Two of these run side by side on a small swivel castor under a kitchen rack, and they must turn independently.

Requirements, with distances from the castor's middle plane:
- Axle: 5 mm steel, 25 mm above the floor.
- Along the axle, the wheel runs between a plastic hub face at 8.3 mm, about 10 mm across, and a steel head or washer at 21.2 mm, up to 7.5 mm across.
- A hood covers the wheel from above out to 14.5 mm, with its inside 26.1 mm from the axle's centre.
- Each wheel carries up to 92 N on hard floors, which it must not scratch.
- Crumbs and water are common. No servicing.
- The castor should be no wider than 50 mm.
- 400,000 a year.

The axle's height sets a 50 mm tread, which also clears the hood by 1.1 mm. Polypropylene is cheap to mould, is not harmed by water and is softer than a tiled floor.

The wheel is 13.5 mm wide. A recess 1 mm deep and 8.5 mm across takes the axle's head, so 12.5 mm runs in a space of 12.9 mm.

A solid wheel would cool slowly and sink, so it is a 2.5 mm shell with a 10.5 mm hub and six 1.2 mm ribs. It opens towards the hub, where the pockets are hidden. Their roots are rounded.

The bore is 5.2 mm at the outer end, and half a degree of draft opens it to 5.4 mm at the inner end. Spread over the whole bore, the load would press with only 92 / (5 x 12.5) = 1.5 MPa. The tread bears mostly at its inner edge, though, so the bore's inner end takes most of the load: on 4 mm alone that is 92 / (5 x 4) = 4.6 MPa, still far below polypropylene's yield stress of about 30 MPa.

The tread has 1 degree of draft, so it runs mostly on its inner edge. The outer edge is rounded to 1.5 mm, and a shallow ring marks the face.

The model, in CadQuery:

```python
"""Wheel. Open toward z = 0, the side next to the castor body, 8.5 mm from the castor's middle plane."""

import cadquery as cq

WHEEL_D, WHEEL_WIDTH, WHEEL_WALL, WHEEL_EDGE_R = 50, 13.5, 2.5, 1.5
FACE_RING_D, FACE_RING_W = 44, 1
WHEEL_RIBS, RIB_T, ROOT_R = 6, 1.2, 0.6
AXLE_D = 5
RECESS_D, RECESS_DEPTH = 8.5, 1
HUB_D = 10.5
BORE_PLAY = 0.2
DRAFT, BORE_DRAFT = 1, 0.5

r, floor = WHEEL_D / 2, WHEEL_WIDTH - WHEEL_WALL
wheel = (
    cq.Workplane("XY")
    .circle(r)
    .extrude(WHEEL_WIDTH, taper=DRAFT)
    .faces(">Z")
    .edges()
    .fillet(WHEEL_EDGE_R)
)

# pockets between hub, ribs and tread
pockets = (
    cq.Sketch()
    .circle(r - WHEEL_WALL)
    .circle(HUB_D / 2, mode="s")
    .parray(r / 2, 0, 360, WHEEL_RIBS)
    .rect(r, RIB_T, mode="s")
    .reset()
    .vertices()
    .fillet(2 * ROOT_R)
    .reset()
)
wheel = (
    wheel.cut(cq.Workplane("XY").placeSketch(pockets).extrude(floor, taper=DRAFT))
    .edges()
    .filter(lambda e: abs(e.Center().z - floor) < 0.1)
    .fillet(ROOT_R)
)

# ring in the face, recess for the axle's head, bore
ring = (
    cq.Workplane("XZ", origin=(0, 0, WHEEL_WIDTH))
    .moveTo(FACE_RING_D / 2, 0)
    .circle(FACE_RING_W / 2)
    .revolve(360, (0, 0, 0), (0, 1, 0))
)
recess = (
    cq.Workplane("XY", origin=(0, 0, WHEEL_WIDTH))
    .circle(RECESS_D / 2)
    .extrude(-RECESS_DEPTH)
)
bore = (
    cq.Workplane(cq.Plane((0, 0, WHEEL_WIDTH - RECESS_DEPTH), (1, 0, 0), (0, 0, -1)))
    .circle((AXLE_D + BORE_PLAY) / 2)
    .extrude(WHEEL_WIDTH, taper=-BORE_DRAFT)
)

result = wheel.cut(ring).cut(recess).cut(bore)
```
